This is the intake of a flying vacuum that draws hornets and nest paper from under eaves. The pilot presses it against the nest with up to 10 N.

- It pushes onto a tube of 32 mm outside and 30 mm bore, and must come off for cleaning or exchange.
- The tube has one 3.4 mm radial hole, on the left, 10 mm from its end, for an M3 screw.
- The joint must be airtight.
- The mouth should cover at least 100 mm of the nest's surface.
- Pieces up to 20 mm across must enter. Anything that could jam in the tube must stop here, within reach.
- With the mouth blocked, the inside falls 3 kPa below the outside, and the aircraft must still be able to pull free without losing this part.
- It sits at the far end of a long nozzle, so keep it light. Outdoors, ten a year.

The part is 163 mm long and opens from a 28 mm throat to a mouth of about 115 mm, inside a lip of 121 mm. The throat is 2 mm narrower than the tube, so what passes it also fits the tube.

A blocked mouth pulls with 3 kPa × π × 57.4² mm², or 31 N. Friction should not have to hold that, so an M3 screw in a threaded insert pins the part to the tube. It bears on the 1 mm tube wall with about 10 MPa.

The tube enters a socket of 32.4 mm bore, 30 mm deep, and stops on a shoulder. An O-ring groove lies 4 mm inside the rim, which is thickened to 41 mm there. The screw's boss stands on the left at 20 mm. That is inboard of the O-ring, so a dry screw would let a little air leak in along its thread, and the joint would miss the need to be airtight. The screw is therefore fitted with neutral-cure silicone sealant on its thread and under its head. The head is 5.7 mm across and covers the insert's 4 mm hole by 0.85 mm all round, so the sealant also closes the way round the insert. It is renewed each time the part comes off, and cures for a day before the next flight.

The flare's wall is 1.6 mm, for lightness, and the rounded lip stiffens its edge. In ASA it is printed on its mouth. The flare leans in steeply enough to need no support.

The model, in build123d:

```python
"""Trumpet. z = 0 is the socket's rim and z runs to the mouth; the tube's end stops at z = 30, and +y is left."""

from build123d import *

M3_INSERT = (4, 4)
SCREW_BOSS_D = 9
SCREW_BOSS_H = 4
GLAND = 1.95
GROOVE_FLOOR = 1.3
PIPE = 32
PIPE_PLAY = 0.2
TRUMPET_SOCKET, TRUMPET_WALL, TRUMPET_RIM_D, TRUMPET_RIM_T = 30, 1.6, 41, 4
TRUMPET_NECK_D, TRUMPET_LIP_D, TRUMPET_LIP_T = 36, 121, 3
TRUMPET_THROAT = 28
TRUMPET_FLARE = [(19, 34), (23.5, 62), (31, 92), (42, 122), (53, 147), (59, 160)]  # outside radius, length
TRUMPET_SEAL_IN, TRUMPET_PIN_Z, TRUMPET_BOSS = 4, 20, 21  # an O-ring seals the trumpet, and a screw on the left, set in sealant, pins it to the tube
BASE = (Align.CENTER, Align.CENTER, Align.MIN)


def seal_groove(face, outward, z):
    """The groove of an O-ring that seals on the radius `face`, which lies outward (1) or inward (-1) of it."""
    root = face - outward * GLAND
    with BuildPart() as groove:
        with BuildSketch(Plane.XZ):
            with Locations(((root + face) / 2, z)):
                Trapezoid(GROOVE_FLOOR + 2 * GLAND, GLAND, 45, rotation=90 * outward)
        revolve(axis=Axis.Z)
    return groove.part


bore, neck, throat, length = PIPE / 2 + PIPE_PLAY, TRUMPET_NECK_D / 2, TRUMPET_THROAT / 2, TRUMPET_FLARE[-1][1]
inner = [(r - TRUMPET_WALL, z) for r, z in TRUMPET_FLARE[1:]]
pin = Pos(0, TRUMPET_BOSS, TRUMPET_PIN_Z) * Rot(90, 0, 0)
with BuildPart() as trumpet:
    with BuildSketch(Plane.XZ):
        with BuildLine():
            Polyline((throat, TRUMPET_FLARE[0][1]), (throat, TRUMPET_SOCKET), (bore, TRUMPET_SOCKET), (bore, 0.6), (bore + 0.6, 0), (TRUMPET_RIM_D / 2, 0), (TRUMPET_RIM_D / 2, TRUMPET_RIM_T),
                     (neck, TRUMPET_RIM_T + TRUMPET_RIM_D / 2 - neck + 1), (neck, TRUMPET_SOCKET * 0.7))
            Spline((neck, TRUMPET_SOCKET * 0.7), *TRUMPET_FLARE)
            ThreePointArc(TRUMPET_FLARE[-1], (TRUMPET_LIP_D / 2, length + TRUMPET_LIP_T * 0.6), (TRUMPET_LIP_D / 2 - 0.4, length + TRUMPET_LIP_T))  # rolled lip
            Polyline((TRUMPET_LIP_D / 2 - 0.4, length + TRUMPET_LIP_T), (inner[-1][0] + 0.6, length + TRUMPET_LIP_T), inner[-1])
            Spline((throat, TRUMPET_FLARE[0][1]), *inner)
        make_face()
    revolve(axis=Axis.Z)
    with Locations(pin):
        Cone(SCREW_BOSS_D / 2, SCREW_BOSS_D / 2 + SCREW_BOSS_H, SCREW_BOSS_H + 2, align=BASE)
        Cylinder(M3_INSERT[0] / 2, 2 * SCREW_BOSS_H, align=BASE, mode=Mode.SUBTRACT)
    Cylinder(bore, TRUMPET_SOCKET, align=BASE, mode=Mode.SUBTRACT)
    add(seal_groove(PIPE / 2, -1, TRUMPET_SEAL_IN), mode=Mode.SUBTRACT)

result = trumpet.part
```
